- Closes the service opening on top of a robot's connector box. Plugs and a battery are reached through it every few years.
- Datum: centre of the opening's screw pattern, on a milled iron face.
- Screws: four M4 threads at x ±19, y ±78 mm.
- Opening, as cast: x −22 to 32, y ±70 mm.
- Free face around it: x ±40, y ±95 mm. A cast boss stands up beyond one long side.
- Protection IP40: no gap over 1 mm. Dust and weld spatter fall on it.
- A fitter may lean on it with 200 N.
- Quantity: 1,000 a year.

Since the seat is milled, a flat sheet closes it to IP40 without a gasket. The lid is laser-cut from DC01 and painted like the box.

Thickness comes from the leaning hand. Taking 200 N in the middle of the 54 mm span, on a strip about as wide, a 2 mm sheet sees roughly 75 MPa. At 1 mm it would be about 300 MPa, and the lid would stay dished and gape at its edge.

The outline is 76 × 180 mm. It overlaps the opening by 20 mm at the ends, where the screws sit, and by 16 and 6 mm along the sides, and still stays clear of the boss. Holes of 4.5 mm let the M4 screws find their threads. The corners are rounded to 6 mm, so they don't catch a sleeve.

CAD program (build123d, mm):

```python
"""Base lid, drawn in its place on the robot's base.

The origin is on the waist axis, at the base's underside; the brief's datum lies at x -224, y 0, z 148, under the lid.
"""

import math
from collections import namedtuple
from build123d import *

WAYS = {"+X": Vector(1, 0, 0), "-X": Vector(-1, 0, 0), "+Y": Vector(0, 1, 0), "-Y": Vector(0, -1, 0), "+Z": Vector(0, 0, 1), "-Z": Vector(0, 0, -1)}
CLEAR = {3: 3.4, 4: 4.5, 5: 5.5, 6: 6.6, 8: 9, 10: 11, 16: 18}  # clearance holes: ISO 273 medium, but for M16 0.5 wider
Taps = namedtuple("Taps", "up points d depth through fine", defaults=[False, 0])
Sheet = namedtuple("Sheet", "plane t corners holes windows bends", defaults=[(), (), ()])  # in the flat; a flange lies left of its bend


def facing(at, up):
    """The plane through at that looks along up."""
    return Plane(origin=at, x_dir=(0, 1, 0) if "X" in up else (1, 0, 0), z_dir=WAYS[up])


def grid(at, up, w, h):
    """Four holes on a rectangle."""
    return [tuple(facing(at, up).from_local_coords((i * w / 2, j * h / 2))) for i, j in ((1, 1), (-1, 1), (-1, -1), (1, -1))]


def oblong(x0, x1, y0, y1, r):
    """The corners of a rounded rectangle."""
    return [(x0, y0, r), (x1, y0, r), (x1, y1, r), (x0, y1, r)]


def bend_rule(t):
    """Inner radius, k factor and length in the flat of a square bend."""
    r, k = (t, 0.38) if t < 6 else (t + 2, 0.43)
    return r, k, math.pi / 2 * (r + k * t)


BOX_H = 150
LID_X, LID_Z = -224, BOX_H - 2  # the lid through which plugs and cell are reached
LID_TAPS = Taps("+Z", grid((LID_X, 0, LID_Z), "+Z", 38, 156), 4, 8, True)
BASE_LID = Sheet(Plane.XY.offset(LID_Z), 2, oblong(LID_X - 38, LID_X + 38, -90, 90, 6), [(x, y, CLEAR[4]) for x, y, _ in LID_TAPS.points])


def arcs(corners):
    """Each corner (x, y, radius) of an outline as start, middle, end and centre of its arc, and the sense of its turn."""
    out = []
    for before, (x, y, r), after in zip(corners[-1:] + corners[:-1], corners, corners[1:] + corners[:1]):
        p = Vector(x, y)
        a, b = (Vector(*before[:2]) - p).normalized(), (Vector(*after[:2]) - p).normalized()
        if not r:
            out.append((p, p, p, p, 0))
            continue
        half, inward = math.acos(a.dot(b)) / 2, (a + b).normalized()
        centre = p + inward * (r / math.sin(half))
        out.append((p + a * (r / math.tan(half)), centre - inward * r, p + b * (r / math.tan(half)), centre, 1 if b.cross(a).Z > 0 else -1))
    return out


def outline(corners, plane=Plane.XY):
    """A sketch of straight lines with rounded corners."""
    clockwise = sum(a[0] * b[1] - a[1] * b[0] for a, b in zip(corners, corners[1:] + corners[:1])) < 0
    rounds, edges = arcs(corners[::-1] if clockwise else corners), []
    for (start, middle, end, _, turn), following in zip(rounds, rounds[1:] + rounds[:1]):
        if turn:
            edges.append(Edge.make_three_point_arc(start, middle, end))
        if (following[0] - end).length > 1e-5:
            edges.append(Edge.make_line(end, following[0]))
    return plane * Face(Wire(edges))


def folded(sheet):
    """A sheet metal piece: its flat, cut through at each bend, with the flanges turned up square."""
    r, _, allowance = bend_rule(sheet.t)
    flat = outline(sheet.corners)
    for hole in [Face(Wire.make_circle(d / 2, Plane((x, y, 0)))) for x, y, d in sheet.holes] + [outline(w) for w in sheet.windows]:
        flat -= hole
    parts, zones = [], []
    for a, b in sheet.bends:
        along = Vector(b) - Vector(a)
        zone = Plane(a, along, (0, 0, 1))
        flat -= outline(oblong(-0.01, along.length + 0.01, -allowance / 2, allowance / 2, 0), zone)
        zones.append((zone, along.length))
    faces = list(flat.faces())
    for zone, length in zones:
        hinge = Axis(zone.from_local_coords((0, -allowance / 2, r + sheet.t)), zone.x_dir)
        flange = min(faces, key=lambda f: f.distance_to(zone.from_local_coords((length / 2, allowance / 2 + 0.1))))
        faces.remove(flange)
        parts.append(Solid.extrude(flange, (0, 0, sheet.t)).translate(-zone.y_dir * allowance).rotate(hinge, 90))
        root = Plane(zone.from_local_coords((0, -allowance / 2)), zone.x_dir, -zone.y_dir)
        parts.append(Solid.revolve(outline(oblong(0, length, 0, sheet.t, 0), root), 90, hinge))
    return [part.transform_shape(sheet.plane.reverse_transform) for part in [Solid.extrude(faces[0], (0, 0, sheet.t))] + parts]


with BuildPart() as lid:
    add(folded(BASE_LID))

result = lid.part
```
